The rating of a conveyor drum motor (300 W, 230/400 V, 50 Hz, IP66) has to stay readable on its cable end, on a flat aluminium face that turns at 40 rpm. The free part of this face is a band round the shaft from 23.9 to 41 mm radius, with a labyrinth ring inside it and a chamfer outside, and the conveyor's fixed bracket stands at least 5 mm in front. The plate meets salt water and daily cleaning jets in rooms at 5 to 40 °C, and 3,000 are needed a year.

The print needs length, and the face offers only a narrow band round the shaft. The plate therefore follows the band as an arc of 120 degrees, 12 mm wide on a middle radius of 33 mm, which gives 33 × 2.09 = 69 mm along its middle. A straight plate of the same width would run over the band's edge beyond about 40 mm.

It covers radii from 27 to 39 mm. That leaves 3.1 mm to the inner edge of the face and 2 mm to the outer chamfer, so the whole plate lies on flat metal even if it is stuck on slightly off centre.

Self-adhesive polyester film is cut on a steel-rule die, which makes the curved outline in one stroke. At 0.2 mm thick the film gives the jets little edge to catch and stays well clear of the bracket. The four corners are rounded to 2 mm, because sharp ones lift first. How the adhesive holds under daily jets is to be tested.

The model, in CadQuery:

```python
"""Data plate."""

from math import cos, radians, sin
import cadquery as cq

PLATE_R, PLATE_W, PLATE_ARC, FILM = 33, 12, 120, 0.2


def polar(r, angle):
    return r * cos(radians(angle)), r * sin(radians(angle))


r_in, r_out = PLATE_R - PLATE_W / 2, PLATE_R + PLATE_W / 2

plate = (
    cq.Workplane("XY")
    .moveTo(*polar(r_in, -PLATE_ARC / 2))
    .lineTo(*polar(r_out, -PLATE_ARC / 2))
    .threePointArc((r_out, 0), polar(r_out, PLATE_ARC / 2))
    .lineTo(*polar(r_in, PLATE_ARC / 2))
    .threePointArc((r_in, 0), polar(r_in, -PLATE_ARC / 2))
    .close()
    .extrude(FILM)
    .edges("|Z")
    .fillet(2)
)

result = plate
```
